Design the base that carries a 60 kg restaurant robot on its wheels; 100 are needed a year. From the robot's centre, x across and y forward, in mm: four castors, 70 high with 60 × 60 plates and M6 holes 48 × 48 apart, swivel at (±170, ±170). Two drive units reach through the base from x = 46 to 256, with a gearhead 80 wide on an upright flange 84 wide, and a wheel 106 × 32 at x = ±240, axle 53 above the floor; they move 8 up and down on posts held by M6 screws at (±240, ±75). Four M8 pillars stand at (±135, ±112). Battery straps take M4 at (±108, −93) and (±108, −177). The skirt is held by six M6 screws on a 256 radius, the first 30 degrees from the x axis, and is about 614 across inside at this height. Floor sensors hang on M4 screws at (±67, 216) and (±37, 168), with a way for their leads; two 18 mm barrels pass at (±120, −235).

Everything that rolls or stands on this base must keep its place relative to the rest, so I make it one flat disc, with its outline and openings cut in one laser run. It is 4 mm mild steel, powder coated.

The castor plates' corners reach a radius of 281 mm; a 570 mm disc covers them and stays clear of the skirt.

Each drive unit gets a T-shaped opening from x = 42 to 261. It is 94 wide at the gearhead, which leaves 7 mm each side of the gearhead and 5 mm each side of its flange, and 42 × 116 at the wheel, which leaves 5 mm beside the tyre. An 84 mm bridge remains between the two openings, and their corners have a 5 mm radius.

The strap holes are tapped M4, so that a battery can be changed from above without holding a nut underneath. The other screws get clearance holes, the barrels 18.5 mm holes, and the sensor leads a 30 mm hole for a grommet.

CAD program (FreeCAD, mm):

```python
"""Chassis plate. The robot faces -y here, so each y has the opposite sign to the brief's. The underside lies on z = 0."""

import math

import FreeCAD as App
import Part
from FreeCAD import Vector

CLEAR = {3: 3.4, 3.5: 3.9, 4: 4.5, 5: 5.5, 6: 6.6, 8: 9}  # clearance holes
LUG_R = 256
LUGS = 6
SENSOR_HOLE = 18.5
CHASSIS_D = 570
CHASSIS_T = 4
MOTOR_SLOT, WHEEL_SLOT, SLOT_R, BRIDGE_W = 94, (42, 116), 5, 84
CASTORS = (340, 340)
CASTOR_HOLES = 48
PILLARS = (270, 224)
FLOOR_WAY = (-72, -168)
FLOOR_HOLE = 30
BATTERY_Y = (93, 177)
STRAP_X = 108
GUIDE = (124, 30, 17)
GUIDE_Y = -216
READER = (64, 50, 15)
READER_Y = -168
CLIFF_X = 120
CLIFF_Y = 235
EAR_L = 10
TRACK = 480
WHEEL_X = TRACK / 2
POST_PITCH = 150


def grid(across, along, x=0, y=0):
    """The four corners of a rectangle."""
    return [(x + i * across / 2, y + j * along / 2) for i in (1, -1) for j in (-1, 1)]


def ears(size, x=0, y=0):
    """The two mounting holes of a bought module."""
    return [(x + i * (size[0] + EAR_L) / 2, y) for i in (1, -1)]


CASTOR_SPOTS = [p for c in grid(*CASTORS) for p in grid(CASTOR_HOLES, CASTOR_HOLES, *c)]
STRAP_SPOTS = [(x, y) for x in (STRAP_X, -STRAP_X) for y in BATTERY_Y]
CLIFF_SPOTS = [(CLIFF_X, CLIFF_Y), (-CLIFF_X, CLIFF_Y)]
FLOOR_SPOTS = ears(GUIDE, 0, GUIDE_Y) + ears(READER, 0, READER_Y)
LUG_ANGLES = [360 * (k + 0.5) / LUGS for k in range(LUGS)]
LUG_SPOTS = [(LUG_R * math.cos(math.radians(a)), LUG_R * math.sin(math.radians(a))) for a in LUG_ANGLES]

plate = Part.makeCylinder(CHASSIS_D / 2, CHASSIS_T)

motor_slot = Part.makeBox(WHEEL_X - BRIDGE_W / 2, MOTOR_SLOT, CHASSIS_T, Vector(BRIDGE_W / 2, -MOTOR_SLOT / 2, 0))
wheel_slot = Part.makeBox(*WHEEL_SLOT, CHASSIS_T, Vector(WHEEL_X - WHEEL_SLOT[0] / 2, -WHEEL_SLOT[1] / 2, 0))
slot = motor_slot.fuse(wheel_slot).removeSplitter()
slot = slot.makeFillet(SLOT_R, [e for e in slot.Edges if e.BoundBox.ZLength > CHASSIS_T / 2])
cutters = [slot, slot.rotated(Vector(0, 0, 0), Vector(0, 0, 1), 180)]

holes = [(CLEAR[6], CASTOR_SPOTS + grid(TRACK, POST_PITCH)), (4, STRAP_SPOTS), (CLEAR[8], grid(*PILLARS)), (CLEAR[4], FLOOR_SPOTS),
         (SENSOR_HOLE, CLIFF_SPOTS), (FLOOR_HOLE, [FLOOR_WAY]), (CLEAR[6], LUG_SPOTS)]
for diameter, spots in holes:
    for x, y in spots:
        cutters.append(Part.makeCylinder(diameter / 2, CHASSIS_T, Vector(x, y, 0)))

result = plate.cut(cutters)
Part.show(result)
```
